Design the end fitting for the side branch of a copper cooling manifold. At its inner end it takes a soft copper tube, 14 mm outside and 10 mm bore, entering 9 mm. At its outer end it offers an ISO 228 G3/4 male thread, on which a hose's swivel nut seals with a flat washer or a tapped port seals with a ring. The mate is tightened to 25 N m with ordinary spanners, and that torque must not reach the tube, which yields at 60 N/mm². Glycol mix flows at 3 l/min, up to 6.9 bar and 65 °C. We need 1,000 a year.

Unheld, 25 N m would twist the tube to 25,000 / 399 mm³ = 63 N/mm² in shear, well past the 35 or so at which soft copper yields. So the body is a hexagon, 36 mm across flats and 10 mm long, for a second spanner.

It is sawn from brass hexagon bar and turned at both ends. The thread is 12 mm long including a 3 mm undercut, which lets a nut run right up to the hexagon's face. That face seats a port's ring. The flat tip leaves a 3.4 mm land around the 17 mm mouth for a hose washer.

Behind the hexagon come a 20.5 mm neck and a second hexagon, milled to 21 mm across flats. The tube is brazed into a 14.1 mm socket, 9 mm deep, and stops on a shoulder where the bore narrows to 10 mm.

The part in CadQuery (millimetres):

```python
"""Side adapter."""

from math import cos, radians, tan
import cadquery as cq

HEADER_D = 22
ARM_D = 14
HEADER_WALL, BRANCH_WALL = 2.5, 2
HEADER_BORE = HEADER_D - 2 * HEADER_WALL
ARM_BORE = ARM_D - 2 * BRANCH_WALL
GAP = 0.1  # capillary play of a brazed seat, on the diameter
EDGE, LEAD = 0.4, 0.2  # chamfer in the socket's mouth, and how far the hexagons' end faces are turned in from the flats
POINT = 140  # angle of a drill's point
G34 = dict(d=26.44, undercut=23.9)
STUD_L, UNDERCUT_L = 12, 3
HEX_AF = 36
HEX_L = 10
MOUTH_D, MOUTH_L = HEADER_BORE, 17
SIDE_NECK_D, SIDE_NECK_L, SIDE_AF, SIDE_HEX_L = 20.5, 4.5, 21, 5.5
SIDE_DEPTH = 9
SIDE_BACK = HEX_L + SIDE_NECK_L + SIDE_HEX_L


def hexagon(flats, start, end):
    """A hexagon with its corners turned off at 30 degrees on both faces."""
    corner = flats / 2 / cos(radians(30))
    face = flats / 2 - LEAD
    rise = (corner - face) * tan(radians(30))
    turned = (
        cq.Workplane("XZ")
        .polyline([(0, start), (face, start), (2 * corner - face, start + 2 * rise),
                   (2 * corner - face, end - 2 * rise), (face, end), (0, end)])
        .close()
        .revolve(360, (0, 0), (0, 1))
    )
    return (
        cq.Workplane("XY", origin=(0, 0, start))
        .polygon(6, 2 * corner)
        .extrude(end - start)
        .intersect(turned)
    )


def stud(d, undercut):
    """A male thread that stands on z = 0, chamfered down to its root."""
    return (
        cq.Workplane("XY")
        .circle(undercut / 2)
        .extrude(UNDERCUT_L)
        .faces(">Z")
        .workplane()
        .circle(d / 2)
        .extrude(STUD_L - UNDERCUT_L)
        .faces(">Z")
        .edges()
        .chamfer((d - undercut) / 2)
    )


def waterway(d, back):
    """An adapter's bore, which widens toward the tip."""
    shoulder = STUD_L - MOUTH_L
    point = (MOUTH_D - d) / 2 / tan(radians(POINT / 2))
    return (
        cq.Workplane("XZ")
        .polyline([(0, -back), (d / 2, -back), (d / 2, shoulder - point),
                   (MOUTH_D / 2, shoulder), (MOUTH_D / 2, STUD_L), (0, STUD_L)])
        .close()
        .revolve(360, (0, 0), (0, 1))
    )


neck = cq.Workplane("XY", origin=(0, 0, -HEX_L)).circle(SIDE_NECK_D / 2).extrude(-SIDE_NECK_L)
socket = cq.Workplane("XY", origin=(0, 0, -SIDE_BACK)).circle((ARM_D + GAP) / 2).extrude(SIDE_DEPTH)

result = (
    hexagon(HEX_AF, -HEX_L, 0)
    .union(stud(**G34))
    .union(neck)
    .union(hexagon(SIDE_AF, -SIDE_BACK, SIDE_HEX_L - SIDE_BACK))
    .cut(waterway(ARM_BORE, SIDE_BACK))
    .cut(socket)
    .faces("<Z")
    .edges(cq.selectors.RadiusNthSelector(0))
    .chamfer(EDGE)
)
```
